A robot follows a wire buried in the barn floor by means of two pickup coils under its bow. Each coil needs a holder.
- Coil: potted cylinder, 25 mm across and 65 long, upright, its lower end 45 mm above the floor. A 5 mm lead leaves at its top.
- Support: underside of a 20 mm steel plate, 210 mm above the floor. On the coil's axis it has a 12 mm hole for the lead, and two 5.5 mm holes 13.5 mm either side, reached from above.
- Metal near the coil disturbs its signal.
- The coil must be replaceable without cutting anything.
- Splashed with water and manure; only the coil's 90 g to carry.
- 100 a year.

A metal body would disturb the coil's signal, and wood or nylon would swell in the wet, so I use acetal bar. It comes at the 45 mm diameter I need, which leaves only drilling, boring and chamfers.

The holder is 130 mm long. Its lower 30 mm is a 25.2 mm socket that grips the coil's top and leaves 35 mm of coil hanging free below. That puts the coil's end at 45 mm and its top 100 mm below the steel plate. A shoulder at the socket's end sets the height, so the fitter has nothing to measure.

Above the socket a 12 mm bore leads the cable straight up to the plate's hole. Beside it, two blind M5 threads, 13 mm deep, take screws from above. One M5 set screw through the socket's side holds the coil, and undoing it frees the coil for exchange. It touches the coil, where a steel one would disturb the signal, so I use a nylon M5 x 10. The little that nylon swells at this size only tightens it.

The model, in CadQuery:

```python
"""Coil holder. Plastic, so that the coil hangs clear of all steel.

z runs up from the holder's lower end, which is 80 mm above the barn floor.
"""

import math
import cadquery as cq

COIL_D = 25
HOLDER, HOLDER_BORE, HOLDER_SOCKET, HOLDER_SCREWS, HOLDER_THREAD = (45, 130), 12, 30, 27, 13
PITCH = {3: 0.5, 4: 0.7, 5: 0.8, 6: 1, 8: 1.25, 10: 1.5, 12: 1.75}
SIDES = (1, -1)


def tan(degrees):
    return math.tan(math.radians(degrees))


def turned(profile):
    """A solid of revolution about z from its (radius, z) corners."""
    return cq.Workplane("XZ").polyline(profile).close().revolve(360, (0, 0, 0), (0, 1, 0))


def drill_tip(d):
    return d / 2 / tan(59)


def tap_drill(d):
    return round(d - PITCH[d] + 0.01, 1)


def drilled_depth(d, deep):
    """How deep the tap drill cuts to its full size for a thread of that depth."""
    return deep + math.ceil(2 * PITCH[d])


def blind_thread(part, d, deep, places):
    """Blind tapped holes that go down into the part from each place."""
    core, floor = tap_drill(d), -drilled_depth(d, deep)
    tool = turned([(0, 0), (d / 2, 0), (d / 2, -deep), (core / 2, -deep), (core / 2, floor), (0, floor - drill_tip(core))])
    for place in places:
        part = part.cut(tool.translate(place))
    return part


HOLDER_SET_SCREW = (0, HOLDER[0] / 2, HOLDER_SOCKET / 2)  # nylon M5 x 10, as it touches the coil
HOLDER_TOPS = [(side * HOLDER_SCREWS / 2, 0, HOLDER[1]) for side in SIDES]
HOLDER_OUTSIDE = [(HOLDER[0] / 2 - 1, 0), (HOLDER[0] / 2, 1), (HOLDER[0] / 2, HOLDER[1] - 1), (HOLDER[0] / 2 - 1, HOLDER[1])]
HOLDER_INSIDE = [(COIL_D / 2 + 0.6, 0), (COIL_D / 2 + 0.1, 0.5), (COIL_D / 2 + 0.1, HOLDER_SOCKET), (HOLDER_BORE / 2, HOLDER_SOCKET), (HOLDER_BORE / 2, HOLDER[1])]

body = turned(HOLDER_OUTSIDE + HOLDER_INSIDE[::-1])
holder = blind_thread(body, 5, HOLDER_THREAD, HOLDER_TOPS)
holder = holder.cut(cq.Workplane("XZ", origin=HOLDER_SET_SCREW).circle(2.5).extrude(12, both=True))

result = holder
```
